Each propeller motor of a spraying drone needs a shaft that keeps its rotor true and holds it down against lift. Heights are from the motor's mounting face.

- Two bearings with 8 mm bores, inner rings at heights 2 to 8 and 21 to 27. Both must slide on during assembly and end up clamped in one stack, with a spacer between them.
- The rotor's hub has an 8.02 mm bore from 27 to 36, then a recess 10.5 mm wide up to the propeller's seat at 38. It must be fixed for good.
- The propeller has a 6 mm centring hole, 18.7 mm deep.
- Lift of 85 N goes from the hub to the underside of the lower inner ring.
- 5,500 rpm, outdoors, with no seals.
- 1,200 a year.

The rings slide on but the hub must stay put, so the shaft needs two ground diameters. I turn it from stainless 303, as the motor is open to the weather.

The lower journal is 7.995 mm and slips through both bearings. Above it, 8.05 mm presses 0.03 mm tight into the hub. A 10 mm head catches the hub's lift and stops 0.2 mm below the propeller's seat, so the propeller sits on the hub alone. A 5.95 mm pilot rises 8 mm above the seat to centre it.

The bottom end has an M5 thread for a screw and washer. The shaft ends at height 2.6, inside the lower ring, so the washer seats on the ring and clamps the stack. Tightened to 2.5 N m, the screw pulls about 2,500 N; round the thread that is 2,500 / 30.6 = 82 MPa, well within the steel's yield.

The part in CadQuery (millimetres):

```python
"""Motor shaft."""

import math
import cadquery as cq

M3 = 3
M3_CORE = 2.5
M4 = 4
M4_CORE = 3.3
M5 = 5
M5_CORE = 4.2
BLIND = {M3: (M3_CORE, 7.5, 9.5), M4: (M4_CORE, 8.5, 11), M5: (M5_CORE, 8.5, 11.5)}  # core, thread depth, drilled depth
DRILL_POINT = 140
LEAD_IN = 0.5
MOTOR_H = 38
BASE_STEPS = [(68, 3), (44, 8), (29, 11), (26, 27)]  # diameter and height of flange, boss, shoulder and stator seat
JOURNAL_D = 7.995
SHAFT_PRESS = 8.05
SHAFT_CHAMFER = 0.3
SHAFT_END = 2.6
SHAFT_HEAD_D = 10
SHAFT_HEAD_H = 2
HEAD_SUNK = 0.2
PILOT_D = 5.95
PILOT_H = 8


def blind_thread(size):
    """The room of a blind tapped hole that runs down from z = 0."""
    core, thread, depth = BLIND[size]
    point = core / 2 / math.tan(math.radians(DRILL_POINT / 2))
    return (
        cq.Workplane("XZ")
        .polyline([(0, 0), (0, -depth - point), (core / 2, -depth), (core / 2, -thread), (size / 2, -thread), (size / 2, 0)])
        .close()
        .revolve(360, (0, 0, 0), (0, 1, 0))
    )


BASE_H = BASE_STEPS[-1][1]

end, head, top, r = SHAFT_END, MOTOR_H - SHAFT_HEAD_H, MOTOR_H + PILOT_H, JOURNAL_D / 2
shaft = (
    cq.Workplane("XZ")
    .polyline([
        (0, end), (r - SHAFT_CHAMFER, end), (r, end + SHAFT_CHAMFER), (r, BASE_H),
        (SHAFT_PRESS / 2, BASE_H + 0.5), (SHAFT_PRESS / 2, head), (SHAFT_HEAD_D / 2, head),
        (SHAFT_HEAD_D / 2, MOTOR_H - HEAD_SUNK), (PILOT_D / 2, MOTOR_H - HEAD_SUNK),
        (PILOT_D / 2, top - LEAD_IN), (PILOT_D / 2 - LEAD_IN, top), (0, top),
    ])
    .close()
    .revolve(360, (0, 0, 0), (0, 1, 0))
    .cut(blind_thread(M5).rotate((0, 0, 0), (1, 0, 0), 180).translate((0, 0, end)))
)

result = shaft
```
